- Job: the floor of a small four-wheel robot car; it carries the motors and ties them together.
- Datum: middle of the top face, nose toward -x.
- Six M3 posts stand on it at x = 0 and ±86, y = ±58.
- Four motor blocks, 20 x 6 mm footprint, centred at (±62, ±26.2). Each has two M3 threads 14 mm apart along x, and must stay within 1° of the car's line.
- A circuit board on M3 screws at (±18.5, ±18.5).
- A sensor board hangs from M3 screws at (-78, ±15). Its lead's plug, 12.6 mm across the diagonal, passes up at (-55, 0).
- Tyres: 68 mm in diameter, axles at x = ±41.5, 12 mm above the top face, inner sides at y = ±56.
- Load: each block tips with up to 214 N mm about x.
- Indoors, 10 to 35 °C. 5,000 a year.

Every interface is a hole in one plane, so the deck is laser-cut from 4 mm black acrylic, with no tool to pay off.

The tyres set the outline. Between them the deck is 100 mm wide, 6 mm clear of each tyre. The outer posts need material at y = 58, so both ends widen into round segments 138 mm across. The middle posts stand on tabs 8 mm wide, which pass between the tyres with 5.7 mm on each side. Inner corners have 2 mm radii, because acrylic cracks from sharp ones.

Holes are 3.4 mm, but 3.2 mm at the motor blocks: 0.2 mm of play over 14 mm is 0.8°. Across two of those holes the bending stress is 214 / (13.6 x 4²/6) = 6 MPa.

The plug passes through an 18 mm hole. There is a second one at x = 43, and four spare 3.4 mm holes near the ends.

CAD program (CadQuery, mm):

```python
"""Lower deck. z = 0 is the underside; the brief's datum, the top face, is at z = 4."""

import cadquery as cq

SIDES = (-1, 1)  # left, right
M3_CLEAR = 3.4
M3_CLOSE = 3.2
WHEELBASE = 83
DECK_L, DECK_T, DECK_WAIST = 233, 4, 100
END_X, END_W, TIP_R = 81, 140, 1  # the chord of each round end, and its rounded tips
TAB_W, TAB_REACH = 8, 65
POST_X = 86
POST_Y = 58
POSTS = [(x, side * POST_Y) for x in (-POST_X, 0, POST_X) for side in SIDES]
FRONT_WAY_X, WAY_D = -55, 18  # cable hole for the sensor lead's plug
REAR_WAY_X = 43  # a second cable hole, toward the tail
SPARE_HOLES = [(x, side * 20) for x in (-103, 103) for side in SIDES]
GEAR_T = 18.8
GEAR_HOLE_X = 20.5
GEAR_Y = 48 - GEAR_T  # the inboard faces
MOUNT_T = 6
MOUNT_TAP_PITCH = 14
MOUNT_HOLES = [(end * (WHEELBASE / 2 + GEAR_HOLE_X) + k * MOUNT_TAP_PITCH / 2, side * (GEAR_Y - MOUNT_T / 2)) for end in SIDES for side in SIDES for k in SIDES]
DRIVER_PITCH = 37
DRIVER_HOLES = [(i * DRIVER_PITCH / 2, j * DRIVER_PITCH / 2) for i in SIDES for j in SIDES]
LINE_X = -90
LINE_HOLES = [(12, side * 15) for side in SIDES]


def deck_blank():
    tabs = cq.Workplane("XY").slot2D(2 * TAB_REACH, TAB_W, 90).extrude(DECK_T)
    return (
        cq.Workplane("XY")
        .moveTo(-END_X, -END_W / 2)
        .threePointArc((-DECK_L / 2, 0), (-END_X, END_W / 2))
        .lineTo(-END_X, DECK_WAIST / 2)
        .lineTo(END_X, DECK_WAIST / 2)
        .lineTo(END_X, END_W / 2)
        .threePointArc((DECK_L / 2, 0), (END_X, -END_W / 2))
        .lineTo(END_X, -DECK_WAIST / 2)
        .lineTo(-END_X, -DECK_WAIST / 2)
        .close()
        .extrude(DECK_T)
        .union(tabs)
        .edges("|Z")
        .filter(lambda e: abs(abs(e.Center().y) - DECK_WAIST / 2) < 0.01)
        .fillet(2)
        .edges("|Z")
        .filter(lambda e: abs(abs(e.Center().y) - END_W / 2) < 0.01)
        .fillet(TIP_R)
    )


result = (
    deck_blank()
    .faces(">Z")
    .workplane(origin=(0, 0, 0))
    .pushPoints(POSTS)
    .hole(M3_CLEAR)
    .pushPoints([(FRONT_WAY_X, 0), (REAR_WAY_X, 0)])
    .hole(WAY_D)
    .pushPoints(MOUNT_HOLES)
    .hole(M3_CLOSE)  # close, to keep the wheels in line
    .pushPoints([*DRIVER_HOLES, *SPARE_HOLES, *[(LINE_X + x, y) for x, y in LINE_HOLES]])
    .hole(M3_CLEAR)
)
```
